On a round steel post, 89.92 mm in diameter, a hub with a loaded arm turns by hand. Your part holds the hub at its height. The hub is 170 mm in diameter and rests on yours through a bronze flange 120 mm across; hub, arm and film rolls weigh up to about 1,740 N. The height has to be adjustable to a fraction of a millimetre on site, because the arm must line up with a machine shaft, and the post must not be marked. Your part also carries the fixed half of the swing stop: an 8 mm pin, pressed in 72 mm from the post's axis and standing up into a recess under the hub. Two per stand, 80 a year. Indoor use.

Set screws would mark the post, so I clamp it all round with a split ring. It is turned from S235 and blackened: 170 mm outside to match the hub, 90 mm bore, 45 mm high.

A 3 mm slit on one side lets it close. To take up the 0.08 mm of play the slit has to close by only π x 0.08 = 0.25 mm, which costs the screw roughly 5 kN. One M12 screw, 64 mm from the axis, crosses the slit. If 25 kN of its pull is left for clamping, both sides together press the post with about 50 kN. At a friction of 0.1 that holds 5 kN, 2.9 times the load.

The screw's head sits in a deep 20 mm counterbore, so nothing sticks out, and the thread beyond the slit is 32.5 mm deep.

The stop pin's 8 mm hole goes right through, opposite the slit, where the ring moves least when it is clamped. Edges have 1 mm chamfers.

CAD program (FreeCAD, mm):

```python
"""Collar."""

import FreeCAD as App
import Part
from FreeCAD import Vector

PITCH = {4: 0.7, 6: 1, 8: 1.25, 10: 1.5, 12: 1.75, 16: 2, 20: 2.5}  # ISO metric coarse
CLEAR = {6: 6.6, 8: 9, 10: 11, 12: 13.5}


POST_D = 90
HUB_D = 170
COLLAR_H = 45
COLLAR_SLIT = 3
COLLAR_SCREW = 64
COLLAR_SEAT = 25
COLLAR_THREAD = 34
STOP_R = 72
STOP_D = 8


def tap(body, origin, direction, d, depth):
    """Blind threads, drilled three pitches deeper."""
    drill_d = round(d - PITCH[d] + 0.001, 1)
    thread = Part.makeCylinder(d / 2, depth, origin, direction)
    drill = Part.makeCylinder(drill_d / 2, depth + 3 * PITCH[d], origin, direction)
    return body.cut(thread).cut(drill)


collar = Part.makeCylinder(HUB_D / 2, COLLAR_H).cut(Part.makeCylinder(POST_D / 2, COLLAR_H))
collar = collar.makeChamfer(1, [e for e in collar.Edges if isinstance(e.Curve, Part.Circle)])

screw = Vector(COLLAR_SCREW, -HUB_D / 2, COLLAR_H / 2)
along = Vector(0, 1, 0)
collar = collar.cut(Part.makeCylinder(20 / 2, HUB_D / 2 - COLLAR_SEAT, screw, along))
collar = collar.cut(Part.makeCylinder(CLEAR[12] / 2, HUB_D / 2, screw, along))
collar = tap(collar, Vector(COLLAR_SCREW, 0, COLLAR_H / 2), along, 12, COLLAR_THREAD)

collar = collar.cut(Part.makeCylinder(STOP_D / 2, COLLAR_H, Vector(-STOP_R, 0, 0)))

collar = collar.cut(
    Part.makeBox(HUB_D, COLLAR_SLIT, COLLAR_H, Vector(0, -COLLAR_SLIT / 2, 0))
)

result = collar
Part.show(result)
```
